- Seals one face of a translucent plastic ring at a robot's tool end against dust and splashes. Each arm has two, so 1600 a year.
- The plastic ring's face runs from Ø90 to Ø94.
- Opposite lies a flat metal shoulder, from Ø89.2 out to Ø94. The inner Ø89.2 is a raised seat that the gasket must clear.
- When closed, the gap between the two faces is 0.7 mm.
- It must not show outside Ø94.
- It also holds the plastic ring without rattle, and should stay on it during assembly.
- Indoor use, IP54.

A 0.7 mm gap against a plastic ring wants a soft seal, since a hard one couldn't take up the small errors of a moulded ring. I take 1 mm closed-cell foam with an adhesive back. Closed, it is squeezed by 30 %, which seals and also stops any rattle.

The outside is Ø93.8, just inside the visible edge. The bore is Ø89.4 and clears the seat by 0.1 mm all round. That leaves a strip only 2.2 mm wide, too narrow for a steel-rule die, so it is cut by laser.

The adhesive goes on the plastic ring. Ring and gaskets then go in as one piece, and nothing has to be lined up inside the head.

CAD program (FreeCAD, mm):

```python
"""Ring gasket."""

import FreeCAD as App
import Part
from FreeCAD import Vector

SMALL_D = 94  # barrel
RING_SEAT = 89.2
RING_GASKET_FREE = 1


def ring_gasket_diameters():
    return SMALL_D - 0.2, RING_SEAT + 0.2


def make_ring_gasket():
    outside, bore = ring_gasket_diameters()
    gasket = Part.makeCylinder(outside / 2, RING_GASKET_FREE)
    return gasket.cut(Part.makeCylinder(bore / 2, RING_GASKET_FREE))


result = make_ring_gasket()
Part.show(result)
```
